- Needed: 20,000 a year, to hold the outer ring of a servo motor's rear bearing in its housing. This bearing locates the shaft.
- Datum: the outer ring's rear face, z rearward.
- The ring's face spans 29.6 to 35 mm diameter. It stands 0.15 mm proud of the housing.
- The housing has three M3 threads at radius 21.7 mm, at 60°, 180° and 300°.
- An encoder base with a 52.02 mm bore is later slid over the housing's end, past this part.
- A circlip turns with the shaft inside, reaching 21.6 mm diameter.
- Encoder wires cross 2 mm behind the datum, at 0°.
- Thrust on the ring: up to 317 N rearward.
- Dry, warm interior.

A flat ring does this job, and flat parts blank cheaply: one press stroke pierces and cuts it from DC01 sheet. Zinc plating protects the cut edges.

The eye is 29 mm, so the plate covers the whole face of the outer ring and clears the turning circlip by 3.7 mm all round. The outside is 51.5 mm, which leaves about 0.25 mm a side for the encoder base to slide past.

It is 1.5 mm thick, 0.5 mm short of the wires. Three 3.4 mm holes take M3 screws, which share the thrust at about 106 N each. As the bearing stands 0.15 mm proud, the plate meets the ring before the housing, so the screws' force clamps the bearing.

The model, in build123d:

```python
"""Bearing retainer. Clamps the rear bearing's outer ring, which stands proud of its seat."""

from math import cos, radians, sin
from build123d import *

M3_CLEAR = 3.4
RETAINER_D, RETAINER_EYE_D, RETAINER_T, RETAINER_R = 51.5, 29, 1.5, 21.7
PILLAR_ANGLE = 60


def on_circle(radius, count, start=0):
    """Points evenly spaced on a circle."""
    return [(radius * cos(radians(a)), radius * sin(radians(a))) for a in (start + 360 * k / count for k in range(count))]


def ring(outer, inner, length):
    with BuildPart() as piece:
        with BuildSketch():
            Circle(outer / 2)
            Circle(inner / 2, mode=Mode.SUBTRACT)
        extrude(amount=length)
    return piece.part


with BuildPart() as plate:
    add(ring(RETAINER_D, RETAINER_EYE_D, RETAINER_T))
    with Locations(*on_circle(RETAINER_R, 3, PILLAR_ANGLE)):
        Hole(M3_CLEAR / 2)

result = plate.part
```
